This bar joins an exoskeleton's thigh plate to its linkage knee, and takes the force when the knee is driven straight. Four are needed a year; one shape must fit either leg.

Datum: knee centre, in the knee's mid-plane; x to the rear, y up, mm.
- Two pivots at (7, 31) and (-10, 13). Each has a bush of 8 mm diameter pressed 4.8 mm deep from both sides.
- The thigh plate's outer face is 5 mm inboard of the mid-plane. Its M5 threads are at x = ±14, from y = 62 upward at 15 mm pitch. The thigh length is set in those steps.
- With the knee straight, a link's bridge pushes up with 1.2 kN at y = 16, from x = -41 to -27.5.
- A buffer sits on a rear face at x = 23, with M3 screws at y = 45 and 55; 300 N.
- At 60° of bend, the shank's corner passes (17, 8).

The plate face and the need to serve both legs settle the thickness: 5 mm each side of the mid-plane, so 10 mm. That also takes two 4.8 mm bushes end to end.

The profile comes from 6061-T6 plate, milled so that bush seats and stop face share one setting. About 5 mm of metal remains round each bush. The lower edge slopes up to the rear, because a square corner there would be struck by the shank at 60°.

In front, a nose reaches to x = -35 with its flat underside at y = 16. It meets the bridge over about 6 × 10 mm, or 20 MPa. At the nose's root, 1.2 kN × 8 mm on a section 10 × 19 mm gives 16 MPa.

Four rows of clearance holes at 15 mm pitch set the length. The buffer's M3 threads go straight into the rear edge.

The part in FreeCAD (millimetres):

```python
"""Thigh bar."""

import math

import FreeCAD as App
import Part
from FreeCAD import Vector

PITCH = {3: 0.5, 4: 0.7, 5: 0.8, 6: 1.0, 8: 1.25}
CLEARANCE = {3: 3.4, 4: 4.5, 5: 5.5, 6: 6.6}
LEAD_IN = 0.5
BAR_T = 10
THIGH_BAR_W = 46
THIGH_BAR_TOP = 115
THIGH_HOLE_X, THIGH_HOLE_PITCH, THIGH_HOLE_FIRST = 14, 15, 62
PIVOT_A = (7, 31)
PIVOT_B = (-10, 13)
KNEE_BUSH_D = 8
PIVOT_BOSS_R = 9
BRIDGE = (-20, 16)
KNEE_STOP_X = -35  # the nose's front end
BUFFER_UP = 50
BUFFER_SCREW_PITCH = 10


def rounded(*corners):
    """A face through corners (x, y, radius)."""
    points = [Vector(x, y, 0) for x, y, _ in corners]
    arcs = []
    for i, (_, _, radius) in enumerate(corners):
        corner = points[i]
        back = (points[i - 1] - corner).normalize()
        ahead = (points[(i + 1) % len(points)] - corner).normalize()
        half_angle = back.getAngle(ahead) / 2
        inward = (back + ahead).normalize()
        tangent = radius / math.tan(half_angle)
        middle = radius / math.sin(half_angle) - radius
        arcs.append((corner + back * tangent, corner + inward * middle, corner + ahead * tangent))
    edges = []
    for i, arc in enumerate(arcs):
        edges.append(Part.LineSegment(arcs[i - 1][2], arc[0]).toShape())
        edges.append(Part.Arc(*arc).toShape())
    return Part.Face(Part.Wire(edges))


def grid(xs, ys):
    return [(x, y) for y in ys for x in xs]


def both(v):
    return -v, v


def drill(part, d, depth, origin, direction):
    return part.cut(Part.makeCylinder(d / 2, depth, origin, direction))


def seat(part, d, depth, origin, direction):
    """A through bore with a lead-in at each end."""
    part = drill(part, d, depth, origin, direction)
    for end, inward in ((origin, direction), (origin + direction * depth, direction * -1)):
        part = part.cut(Part.makeCone(d / 2 + LEAD_IN, d / 2, LEAD_IN, end, inward))
    return part


def tap(part, d, depth, origin, direction):
    """A blind thread: the tap drill goes two pitches further."""
    part = drill(part, d, depth, origin, direction)
    return drill(part, d - PITCH[d], depth + 2 * PITCH[d], origin, direction)


def thigh_holes(rows):
    return grid(both(THIGH_HOLE_X), [THIGH_HOLE_FIRST + THIGH_HOLE_PITCH * k for k in rows])


half, (_, ay), (bx, by), stop = THIGH_BAR_W / 2, PIVOT_A, PIVOT_B, BRIDGE[1]
down = Vector(0, 0, -1)

profile = rounded((half, THIGH_BAR_TOP, 5), (-half, THIGH_BAR_TOP, 5), (-half, stop + 19, 10), (KNEE_STOP_X, stop + 5, 3), (KNEE_STOP_X, stop, 1),
                  (bx - 10.4, stop, 3), (bx - 6.5, by - 19.5, PIVOT_BOSS_R), (half, ay + 3, 12))
bar = profile.translated(Vector(0, 0, -BAR_T / 2)).extrude(Vector(0, 0, BAR_T))
for x, y in (PIVOT_A, PIVOT_B):
    bar = seat(bar, KNEE_BUSH_D, BAR_T, Vector(x, y, BAR_T / 2), down)
for x, y in thigh_holes(range(4)):
    bar = drill(bar, CLEARANCE[5], BAR_T, Vector(x, y, BAR_T / 2), down)
for y in both(BUFFER_SCREW_PITCH / 2):
    bar = tap(bar, 3, 6.5, Vector(half, BUFFER_UP + y, 0), Vector(-1, 0, 0))

result = bar
Part.show(result)
```
